Carry the rail of a microplate shuttle, 245 x 12 mm with ten M3 holes at 25 mm pitch, 20.65 mm above a steel floor plate. From the rail's middle and axis, the floor has M4 clearance holes at -100, -25 and 100 mm. The shuttle's ball block runs 3 mm above the rail's underside; its carriage, 33.65 mm above the floor, must meet rubber stops (10 mm across and high, M4 studs 10 mm long) at -127.5 and 128.5 mm, 7 mm behind the axis. A home sensor at -138.5 mm needs M3 threads 9.5 mm each side of the axis, 30 mm up. A 4.4 mm wiring loom crosses the floor at 14.5 mm. A pulley at -148 mm and a wall at 137 mm limit the length. If the lift runs into a plate, it presses with an estimated 80 N, 100 mm in front of the axis. Build rate: 400 a year, for indoor use.

One piece holds rail, stops and sensor, so their positions don't depend on separate brackets. It starts as a sawn 25 x 30 mm bar of 6061 aluminium, 279 mm long. The rail seat is milled in one set-up, and the beam is black anodised.

The seat lies 9.35 mm below the bar's top. The ends keep the full 30 mm: from seat level, the 10 mm stops would pass under the carriage. A shoulder 2 mm high behind the rail sets it straight and stays 1 mm below the ball block.

An arch 24 mm wide and 10 mm high lets the loom through. Above it 10.65 mm of metal remains, enough for the rail's blind threads.

Three M4 screws enter from below, midway between rail holes. With 80 N on the plate, the beam tips about its front edge and pulls them with 80 x 87.5 / 12.5 = 560 N in all, which even one M4 carries.

The part in CadQuery (millimetres):

```python
"""Beam. The rail's middle is at x = 28.5, its axis at y = 204 and the floor plate's top at z = 16.35; the front faces -y."""

import cadquery as cq

FOOT_H, CHASSIS_T = 10, 6.35
FLOOR = FOOT_H + CHASSIS_T
BEAM_X, BEAM_W, BEAM_H, SEAT_Z, ARCH_X = (-116, 163), 25, 30, 37, 43
X_STROKE = 175
OVERRUN = 1
RAIL_L = 245
RAIL_W = 12
RAIL_PITCH = 25
RAIL_HOLES = 10
X_RAIL_Y = 204
X_RUNNER = 116
X_CARRIAGE_L = 70
BUFFER = 10
BUFFER_STUD = 10
BEAM_Z = FLOOR + BEAM_H
X_ENDS = (X_RUNNER - X_CARRIAGE_L / 2, X_RUNNER + X_CARRIAGE_L / 2)
PITCH = {2: 0.4, 3: 0.5, 4: 0.7, 5: 0.8}
DOWN = (0, 0, -1)
BOTH = (-1, 1)


def about(middle, size):
    return middle - size / 2, middle + size / 2


X_RAIL = (X_RUNNER - X_STROKE / 2, X_RAIL_Y, SEAT_Z)
SEAT = cq.Plane(origin=X_RAIL)
TOP = cq.Plane(origin=(0, X_RAIL_Y, BEAM_Z))
UNDERSIDE = cq.Plane(origin=(0, X_RAIL_Y, FLOOR), xDir=(1, 0, 0), normal=DOWN)
BEAM_HOLES = [(x, 0) for x in (-71.5, 3.5, 128.5)]
RAIL_ROW = [((k - (RAIL_HOLES - 1) / 2) * RAIL_PITCH, 0) for k in range(RAIL_HOLES)]
SENSOR_HOLES = [(BEAM_X[0] + 6, side * 9.5) for side in BOTH]
X_BUFFERS = [(x, 7) for x in (X_ENDS[0] - X_STROKE - BUFFER / 2, X_ENDS[1] + OVERRUN + BUFFER / 2)]


def block(x, y, z):
    size = [b - a for a, b in (x, y, z)]
    return cq.Workplane("XY").box(*size, centered=False).translate((x[0], y[0], z[0]))


def tapped(body, plane, points, d, depth):
    """Blind threads, with the tap drill three pitches deeper."""
    places = cq.Workplane(plane)
    body = body.copyWorkplane(places).pushPoints(points).hole(d, depth)
    return body.copyWorkplane(places).pushPoints(points).hole(d - PITCH[d], depth + 3 * PITCH[d])


beam = block(BEAM_X, about(X_RAIL_Y, BEAM_W), (FLOOR, BEAM_Z))

# rail seat with a shoulder behind it
beam = beam.cut(block(about(0, RAIL_L + 1), about(0, BEAM_W), (0, BEAM_H)).translate(X_RAIL))
beam = beam.union(block(about(0, RAIL_L - 40), (RAIL_W / 2, BEAM_W / 2), (0, 2)).translate(X_RAIL))

beam = beam.cut(block(about(ARCH_X, 24), about(X_RAIL_Y, BEAM_W), (FLOOR, FLOOR + 10)))  # arch for the loom

beam = tapped(beam, SEAT, RAIL_ROW, 3, 6)
beam = tapped(beam, TOP, SENSOR_HOLES, 3, 6)
beam = tapped(beam, TOP, X_BUFFERS, 4, BUFFER_STUD + 2)
beam = tapped(beam, UNDERSIDE, BEAM_HOLES, 4, 11)

result = beam
```
